On the turntable of a palletizing robot, a bundle of twelve leads rises through the deck and must be held above it, so that the leads can twist freely below. The clamp that grips them is bought: its seat is a vertical plane 76 mm behind the swivel axis, its two M6 screws are 80 mm apart at 142 mm above the deck, and the bundle's middle lies 54 mm in front of that seat. The deck is free only from 70 to 130 mm behind the axis, between its opening and a cable duct, with two M6 threads 64 mm apart on a line at 110 mm. The clamp is 96 mm wide, and it and the threads are centred 15 mm to the right of the axis, seen from behind. On the left a raw cast horn of the robot's crank swings past, its flank 52 mm from the clamp's middle; allow for a 200 N pull any way, indoors, 300 a year.

Only 60 mm of deck is free, so the foot must be short and the upright tall. One bent angle does that with a single bend and no weld.

I cut it from 6 mm S235 and bend it to an 8 mm inner radius. The foot runs backward from the clamp's plane, from 76 to 126 mm behind the axis, which leaves 6 mm to the opening and 4 mm to the duct. The upright rises 154 mm, 12 mm above the clamp's screws.

Both leaves are 96 mm wide, the clamp's own width and enough for the 80 mm screw spacing, and their left edge clears the crank's horn by 4 mm. Leaves of 100 mm would clear it by only 2 mm. The casting's tolerance, about 2 mm either way, can use that up, and the horn would strike the bracket. A 200 N pull at 142 mm gives 28 N m on a section of 576 mm³, or 49 MPa, and the upright bends about half a millimetre. The foot bears more, since the bundle's middle lies 88 mm in front of its screws: a pull back and up gives 33 N m on the 497 mm³ left between its holes, or 66 MPa, against a yield of 235 MPa. The four holes are plain 6.6 mm clearance holes. Powder coat protects it.

CAD program (CadQuery, mm):

```python
"""Harness bracket. An angle that holds the harness's upper clamp high over the deck.

x runs forward and y to the left from the swivel axis, and z up from the robot's foot; the deck's top is at z = 350."""

import cadquery as cq

CLEARANCE = {3: 3.4, 4: 4.5, 5: 5.5, 6: 6.6, 8: 9, 10: 11, 12: 13.5, 16: 17.5}

CLAMP_HALF, CLAMP_SCREWS = 48, [(0, -40), (0, 40)]
DECK_CLAMP_AT = (-22, -15, 492)
DECK_CLAMP_SEAT = -76
BRACKET_T, BRACKET_BEND, BRACKET_END = 6, 8, -126
BRACKET_SCREWS = [(-110, DECK_CLAMP_AT[1] - 32), (-110, DECK_CLAMP_AT[1] + 32)]
BRACKET_TOP, BRACKET_HALF = DECK_CLAMP_AT[2] + 12, CLAMP_HALF  # no wider than the clamp, since the crank's horn swings past
DECK_TOP = 350

bracket = (
    cq.Workplane("XZ", origin=(0, DECK_CLAMP_AT[1], 0))
    .polyline([
        (BRACKET_END, DECK_TOP),
        (DECK_CLAMP_SEAT, DECK_TOP),
        (DECK_CLAMP_SEAT, BRACKET_TOP),
        (DECK_CLAMP_SEAT - BRACKET_T, BRACKET_TOP),
        (DECK_CLAMP_SEAT - BRACKET_T, DECK_TOP + BRACKET_T),
        (BRACKET_END, DECK_TOP + BRACKET_T),
    ])
    .close()
    .extrude(BRACKET_HALF, both=True)
)

# the bend, outside and inside
bracket = (
    bracket
    .edges(cq.selectors.NearestToPointSelector((DECK_CLAMP_SEAT, DECK_CLAMP_AT[1], DECK_TOP)))
    .fillet(BRACKET_BEND + BRACKET_T)
)
bracket = (
    bracket
    .edges(cq.selectors.NearestToPointSelector((DECK_CLAMP_SEAT - BRACKET_T, DECK_CLAMP_AT[1], DECK_TOP + BRACKET_T)))
    .fillet(BRACKET_BEND)
)

# screw holes to the deck and to the clamp
bracket = (
    bracket
    .copyWorkplane(cq.Workplane("XY", origin=(0, 0, DECK_TOP + BRACKET_T)))
    .pushPoints(BRACKET_SCREWS)
    .hole(CLEARANCE[6], BRACKET_T)
    .copyWorkplane(cq.Workplane("YZ", origin=(DECK_CLAMP_SEAT, 0, 0)))
    .pushPoints([(DECK_CLAMP_AT[1] + v, DECK_CLAMP_AT[2]) for _, v in CLAMP_SCREWS])
    .hole(CLEARANCE[6], BRACKET_T)
)

result = bracket
```
